Wanted: the winding for one pole of a two-phase stepper motor. Eight go into each motor, 160,000 a year. Four in series make a phase, which carries 4.0 A and should stay near 0.6 Ω. Each pole needs at least 130 ampere-turns.

The pole stands radially, and distances are from the shaft's axis. Its insulated core is 11.5 mm wide and 80 mm long, with an insulating saddle 3.5 mm high at each end, rounded to 1.15 mm. Wire may lie between 29.1 and 37.7 mm; only the inner tail runs nearer the shaft, at the rear, in a groove 1 mm deep in the insulator's cheek. The next coil is 45° round, and a winding needle must still pass between the two.

At the rear, a circuit board lies 9.3 to 10.3 mm above the stack. It takes one tail at 28.6 mm out and 6.3 mm to one side of the pole's centreline, the other at 37.1 mm out and 12.4 mm to the other side. At the front there are 10 mm of room. The finished winding is varnished to class B.

At 4.0 A, 130 ampere-turns take 33 turns. A mean turn is about 0.21 m, so four coils hold 27.7 m of wire. Copper of 1.0 mm diameter then gives 0.61 Ω, and a thinner wire would run hotter.

The wire is 1.04 mm over its enamel and is laid directly on the pole. Five layers of 7, 6, 7, 6 and 7 turns nest in each other's grooves, 0.93 mm apart instead of 1.06. The outer layer ends 10.5 mm from the pole's centreline, and about 3.5 mm stay open to the next coil for the needle.

An odd number of layers starts the wire at the shaft side and ends it at the rim, where the two tails are wanted. The wire moves on by a row at the front, where crossing layers stack higher, to 9.0 mm. At the rear it only climbs between layers and stays 1 mm below the board. Both tails rise to 11 mm, 0.7 mm through the board, for soldering.

CAD program (build123d, mm):

```python
"""Coil. One wire from tail to tail: its section is extruded along each straight and lofted round each bend."""

from math import cos, radians, sin, tan
from build123d import *

STACK_LENGTH = 80
NECK_WIDTH = 11
LINER_THICK = 0.25
LINER_CUFF = 2
DECK = LINER_CUFF + 0.25  # the insulator's underside clears the cuffs on a stack that is 0.5 short
SADDLE_WIDTH, SADDLE_THICK, SADDLE_RADIUS = NECK_WIDTH + 2 * LINER_THICK, 1.25, 1.15
ENAMELLED_D = 1.04
WIRE_PITCH = 1.06
FIRST_ROW = 29.65
LAYER_TURNS = (7, 6, 7, 6, 7)  # 33 turns: 0.61 ohm and about 13 mH a phase
LAYER_PITCH, CROSSING_PITCH = 0.93, 1.12  # where the layers nest, and where they cross
FIRST_LAYER = (SADDLE_WIDTH + WIRE_PITCH) / 2
START_TAIL = (FIRST_ROW - WIRE_PITCH, -FIRST_LAYER)
FINISH_TAIL = (FIRST_ROW + LAYER_TURNS[0] * WIRE_PITCH, 12.4)
TAIL_HEIGHT, TAIL_RADIUS, TAIL_BEND = 11, 1.5, 45


def slope(degrees):
    return tan(radians(degrees))


def coil_legs():
    """Each straight leg of the wire in winding order: (distance from the shaft, side offset, layer).
    Each layer lies half a row off, in the grooves of the one below."""
    legs, row = [], 0
    for layer, turns in enumerate(LAYER_TURNS):
        side = FIRST_LAYER + layer * LAYER_PITCH
        for _ in range(turns):
            legs.append((FIRST_ROW + row * WIRE_PITCH, -side, layer))
            row += -1 if layer % 2 else 1
            legs.append((FIRST_ROW + row * WIRE_PITCH, side, layer))
        row -= 0.5
    return legs


def tail_step(start, end, up):
    """Two opposite bends that step a tail sideways, between its groove and the turns."""
    corners, upright = (Vector(start), Vector(end)), Vector(0, 0, up)
    slant, setback = (corners[1] - corners[0]).normalized(), TAIL_RADIUS * slope(TAIL_BEND / 2)
    return [(corner - heading * setback, heading, corner + new_heading * setback, new_heading, TAIL_RADIUS)
            for corner, heading, new_heading in zip(corners, (upright, slant), (slant, upright))]


def coil_bends():
    """Each bend from tail to tail, as (start, heading, end, new heading, radius); z = 0 is the stack's rear face.
    The wire moves on one row in the two front bends of each turn, where the layers cross, and climbs a layer at the rear."""
    legs, crown, across = coil_legs(), DECK + SADDLE_THICK + WIRE_PITCH / 2, Vector(0, 1, 0)
    step_in = DECK + TAIL_RADIUS * slope(TAIL_BEND / 2)
    bends = tail_step((*START_TAIL, step_in + WIRE_PITCH / slope(TAIL_BEND)), (*legs[0][:2], step_in), -1)
    for k, ((row, side, layer), (next_row, next_side, next_layer)) in enumerate(zip(legs, legs[1:])):
        top = layer if layer % 2 else next_layer  # a climbing turn crosses at the height of the odd layer
        way, level = (1, crown + top * LAYER_PITCH) if k % 2 else (-1, -STACK_LENGTH - crown - top * CROSSING_PITCH)
        first, second = (SADDLE_RADIUS + WIRE_PITCH / 2 + min(own, top) * LAYER_PITCH for own in (layer, next_layer))
        outward, middle = Vector(0, 0, way), next_row if next_layer > top else (row + next_row) / 2
        bends += [(Vector(row, side, level - way * first), outward, Vector(middle, side - way * first, level), -across * way, first),
                  (Vector(middle, next_side + way * second, level), -across * way, Vector(next_row, next_side, level - way * second), -outward, second)]
    step_out = (FINISH_TAIL[1] - legs[-1][1]) / slope(TAIL_BEND)
    return bends + tail_step((*legs[-1][:2], DECK / 2 - step_out), (*FINISH_TAIL, DECK / 2), 1)


COIL_START, COIL_FINISH = Vector(*START_TAIL, TAIL_HEIGHT), Vector(*FINISH_TAIL, TAIL_HEIGHT)

def section(centre, heading):
    return Wire.make_circle(ENAMELLED_D / 2, Plane(origin=centre, x_dir=Vector(1, 0, 0) - heading * heading.X, z_dir=heading))

def straight(start, end):
    return Face.extrude(section(start, (end - start).normalized()).edge(), end - start)

skin, here = [Face(section(COIL_START, Vector(0, 0, -1)))], COIL_START
for start, heading, end, new_heading, radius in coil_bends():
    axis = heading.cross(new_heading).normalized()
    toward, shift = axis.cross(heading), axis * (end - start).dot(axis)
    turns = [radians(heading.get_angle(new_heading) * k / 4) for k in range(5)]
    sections = [section(start + (heading * sin(t) + toward * (1 - cos(t))) * radius + shift * (k / 4), heading * cos(t) + toward * sin(t)) for k, t in enumerate(turns)]
    skin += [straight(here, start), *Shell.make_loft(sections).faces()]
    here = end
skin += [straight(here, COIL_FINISH), Face(section(COIL_FINISH, Vector(0, 0, 1)))]
with BuildPart() as coil:
    add(Solid(Shell(skin)))

result = coil.part
```
